- Joins the removable top crossbeam of a walking lift to one of its two upright posts.
- Datum: the post's top, at the middle of its section.
- The post is 30 mm wide and 60 mm deep with 3.5 mm corners. A tapered plug forms its top 8 mm.
- The post has M8 threads through its width, on its centre line, 26 and 226 mm below the datum. Their ends are flush with its sides.
- Two 25 mm crossbeam tubes are welded to the front, 13 and 193 mm below the datum.
- A flat cap closes the top.
- Worst working load on one side: 650 N down and 400 N m fore and aft.
- The crossbeam is lowered on by hand and must not rattle in use.
- Indoors, wiped daily. 120 a year.

The part must slide on easily and still end up tight. A 35 × 65 mm tube with 2 mm walls leaves 31 × 61 mm inside, so there is 0.5 mm a side around the post. The M8 screws draw the side walls in through that gap until they sit on the post's flush threads.

It is sawn from S235 tube, which welds readily to the crossbeam. The tube must have no inner seam, and powder is kept out of the bore, since either would use up the play.

At 253 mm long it reaches 27 mm below the lower screws and backs both crossbeam tubes. Two 9 mm holes go through both side walls, 26 and 226 mm from the top. The 200 mm between them gives the screws a long lever: 400 N m becomes a pair of 2 kN forces.

The part in build123d (millimetres):

```python
"""Top sleeve. It slides over the post with 0.5 mm a side, and the screws draw its walls in until they are tight on the inserts."""

import math
from build123d import *

def tan(degrees):
    return math.tan(math.radians(degrees))


CLEAR = {4: 4.5, 6: 6.6, 8: 9}  # ISO 273 medium
POST_TOP = 1956
TUBE_CORNER = 3.5
FRAME_SCREW = 8
TOP_SCREWS = (1930, 1730)
SLEEVE_W, SLEEVE_D, SLEEVE_WALL, SLEEVE_CORNER, SLEEVE_L = 35, 65, 2, 4, 253
FOOT = (Align.CENTER, Align.CENTER, Align.MIN)


def drilled(at, way, d, depth, point=False):
    """A hole from a point on a face, ending flat or in the drill's point."""
    with Locations(Plane(at, z_dir=way)):
        Cylinder(d / 2, depth, align=FOOT, mode=Mode.SUBTRACT)
        if point:
            with Locations((0, 0, depth)):
                Cone(d / 2, 0, d / 2 / tan(59), align=FOOT, mode=Mode.SUBTRACT)


def box_section(w, h, wall, corner=TUBE_CORNER):
    with BuildSketch() as section:
        RectangleRounded(w, h, corner)
        RectangleRounded(w - 2 * wall, h - 2 * wall, corner - wall, mode=Mode.SUBTRACT)
    return section.sketch


with BuildPart() as sleeve:
    extrude(box_section(SLEEVE_W, SLEEVE_D, SLEEVE_WALL, SLEEVE_CORNER), -SLEEVE_L)
    for z in TOP_SCREWS:
        drilled((-SLEEVE_W / 2, 0, z - POST_TOP), (1, 0, 0), CLEAR[FRAME_SCREW], SLEEVE_W)

result = sleeve.part
```
